Please draw the bare board for a plug-in sound module, one per robot, 2,000 robots a year. It lies flat on 5 mm spacers over a robot's deck, held by two M3 screws, 16 mm apart, with 5.5 mm heads. Learners also mount it elsewhere, so a second pair of holes at the other end is wanted.

It carries, in mm:
- a 4P4C jack, 11 wide and 18 deep, its mouth 0.5 outside one short edge. From the mouth: two 2.4 pegs, for 2.5 holes, at 6 deep, ±3.7; four pins 0.56 square, for 0.9 holes, 1.27 apart across, alternately 13.5 and 16.04 deep;
- a four-pin header, 2.54 pitch, 2.5 wide;
- a surface-mounted sounder, 13 x 13, 15 over its tabs.

The room on the deck is 26 x 48. Pulling the cord loads the board by hand force only.

The parts stand in one line, and that sets the length. The jack ends 17.5 mm from the edge. The header is centred at 20.8 mm, the sounder takes about 23 to 36 mm, and the screws stand at 40 mm, where their heads clear the sounder by over 1 mm. With 3 mm beyond the screw centres the board is 43 mm long.

The width is 22 mm: 16 mm between screws and 3 mm outside each centre.

The second pair of 3.2 mm holes lies beside the jack, 3 mm from the edge. An M3 head would overlap the jack by 0.25 mm there, so that pair suits M2.5 screws with smaller heads. The main fixing is the far pair.

Standard 1.6 mm FR4, etched, drilled and routed, is stiff enough for a hand on the plug. The sounder needs no holes.

CAD program (build123d, mm):

```python
"""Sound board.

The origin is the middle of the jack's short edge, on the underside; y runs inward and z up to the parts.
The jack's mouth lies at y = -0.5. The tables for other boards' connectors cut nothing here.
"""

from build123d import *

SIDES = (-1, 1)
M3_HOLE = 3.2
BOARD_T = 1.6
DECK_L = 90
HOLE_SPAN = 16  # between the two screws of a pair
PITCH = 2.54
JACK_PINS = [((k - 1.5) * 1.27, 13.5 + k % 2 * PITCH, 0.9) for k in range(4)]
JACK_PEGS = [(i * 3.7, 6, 2.5) for i in SIDES]
TERMINAL_PITCH = 5
TERMINAL_W = 10
TERMINAL_PIN_Y = 4
TERMINAL_PINS = [(i * TERMINAL_PITCH / 2, TERMINAL_PIN_Y, 1.3) for i in SIDES]
POWER_PITCH = 3.81
POWER_PINS = [((k - 1.5) * POWER_PITCH, 8, 1.2) for k in range(4)]
MOTOR_SOCKET_PINS = [(i, 0, 0.8) for i in SIDES]
USB_PINS = [(1.25, 14.9, 0.9), (-1.25, 14.9, 0.9), (-1.25, 12.9, 0.9), (1.25, 12.9, 0.9), (-6, 10.2, 2.3), (6, 10.2, 2.3)]
BARREL_PINS = [(0, 13.7, 2.6), (0, 7.7, 2.6), (4.7, 10.7, 2.6)]
BUTTON_PINS = [(i * 3.25, 0, 1) for i in SIDES]
TOGGLE_PINS = [(k * 4.7, 12.7, 1.5) for k in (-1, 0, 1)] + [(i * PITCH, 0, 1.2) for i in SIDES]


def seat(x, y, turn=0):
    """A part's place on the upper face of its board."""
    return Location((x, y, BOARD_T), (0, 0, turn))


def row_pins(count, rows=1):
    return [((k - (count - 1) / 2) * PITCH, (r - (rows - 1) / 2) * PITCH, 1) for k in range(count) for r in range(rows)]


def holes_of(seats, pins):
    """(x, y, drill) on the board for the pins of parts at those seats."""
    return [(*tuple((place * Pos(x, y)).position)[:2], drill) for place in seats for x, y, drill in pins]


UNO_W, UNO_L, UNO_REAR = 53.34, 68.58, -36.7


def uno(along, across):
    """A point of the Uno layout, measured from the corner at the barrel socket."""
    return UNO_W / 2 - across, UNO_REAR + along


STRIPS = {"Green": (10, uno(30.23, 50.8)), "Yellow": (8, uno(54.61, 50.8)), "Red": (8, uno(36.83, 2.54)), "Blue": (6, uno(57.15, 2.54))}
STRIP_SEATS = {colour: seat(*at, 90) for colour, (_, at) in STRIPS.items()}
STACK_SEATS = {colour: Location((*at, 0), (0, 0, 90)) * Rot(180, 0, 0) for colour, (_, at) in STRIPS.items()}
USB_SEAT, BARREL_SEAT = seat(*uno(-6.3, 38.1)), seat(*uno(-2.8, 7.62))
CONTROLLER_BUTTONS = [seat(*uno(5.1, 51), 90), seat(*uno(8.6, 46.8), 90), seat(*uno(4.8, 14.6), 90)]
PORT_SEAT = seat(*uno(54.3, 6.8), 90)
JACK_PITCH, FIRST_JACK_Y = 11.5, 20.75
LEFT_JACKS = [seat(-UNO_W / 2, FIRST_JACK_Y - k * JACK_PITCH, -90) for k in range(5)]
RIGHT_JACKS = [seat(UNO_W / 2, FIRST_JACK_Y - k * JACK_PITCH, 90) for k in range(4)]
STACK_JACKS = [*LEFT_JACKS, *RIGHT_JACKS, seat(0, UNO_REAR + UNO_L, 180)]
BLUE_TERMINALS = [seat(10 + k * (TERMINAL_W + 0.1), UNO_REAR + 0.3) for k in range(2)]
STACK_BUTTONS = [seat(-19.5, -34), seat(-9, -34)]
SELECT_SEATS = [seat(2.9 - k * 3, -32, 90) for k in range(2)]
BUS_SEAT = seat(16.2, -24)
DECK_JACK_X, DECK_TERMINAL_AT = 27.6, (-25.5, 42)
DECK_JACKS = [seat(DECK_JACK_X, -DECK_L / 2), seat(DECK_JACK_X, DECK_L / 2, 180)]
DECK_TERMINALS = [seat(DECK_TERMINAL_AT[0], -DECK_TERMINAL_AT[1]), seat(*DECK_TERMINAL_AT, 180)]
MOTOR_SOCKETS = [seat(i * 32.5, 17.5) for i in SIDES]
JUMPER_SEAT = seat(-29, 28)
MODULE_W = 22
MODULE_L = 43
MODULE_MARGIN = 3
MODULE_JACK = seat(0, -0.5)
MODULE_HEADER = seat(0, 20.8)
TOGGLE_SEAT, POWER_SEAT = seat(0, 1.8), seat(-13.6, 24.5, -90)


def module_holes(length):
    """The pair beside the jack, then the pair at the far end."""
    return [(i * HOLE_SPAN / 2, y) for y in (MODULE_MARGIN, length - MODULE_MARGIN) for i in SIDES]


PIN_HOLES = {
    "motor": holes_of(DECK_JACKS, JACK_PINS + JACK_PEGS) + holes_of(DECK_TERMINALS, TERMINAL_PINS)
    + holes_of(MOTOR_SOCKETS, MOTOR_SOCKET_PINS) + holes_of([JUMPER_SEAT], row_pins(2)),
    "controller": [h for colour, (count, _) in STRIPS.items() for h in holes_of([STRIP_SEATS[colour]], row_pins(count))]
    + holes_of([USB_SEAT], USB_PINS) + holes_of([BARREL_SEAT], BARREL_PINS)
    + holes_of(CONTROLLER_BUTTONS, BUTTON_PINS) + holes_of([PORT_SEAT], row_pins(4, 2)),
    "jack": [h for colour, (count, _) in STRIPS.items() for h in holes_of([STACK_SEATS[colour]], row_pins(count))]
    + holes_of(STACK_JACKS, JACK_PINS + JACK_PEGS) + holes_of(BLUE_TERMINALS, TERMINAL_PINS)
    + holes_of(STACK_BUTTONS, BUTTON_PINS) + holes_of(SELECT_SEATS, row_pins(3)) + holes_of([BUS_SEAT], row_pins(4)),
    "module": holes_of([MODULE_JACK], JACK_PINS + JACK_PEGS),
    "switch": holes_of([TOGGLE_SEAT], TOGGLE_PINS) + holes_of([POWER_SEAT], POWER_PINS),
}


def drill(holes):
    """Takes round holes (x, y, diameter) out of the sketch being drawn."""
    for d in sorted({h[2] for h in holes}):
        with Locations(*[h[:2] for h in holes if h[2] == d]):
            Circle(d / 2, mode=Mode.SUBTRACT)


def sized(points, d):
    return [(x, y, d) for x, y in points]


length = MODULE_L
more_holes = holes_of([MODULE_HEADER], row_pins(4))

with BuildPart() as board:
    with BuildSketch():
        Rectangle(MODULE_W, length, align=(Align.CENTER, Align.MIN))
        drill(sized(module_holes(length), M3_HOLE) + PIN_HOLES["module"] + list(more_holes))
    extrude(amount=BOARD_T)

result = board.part
```
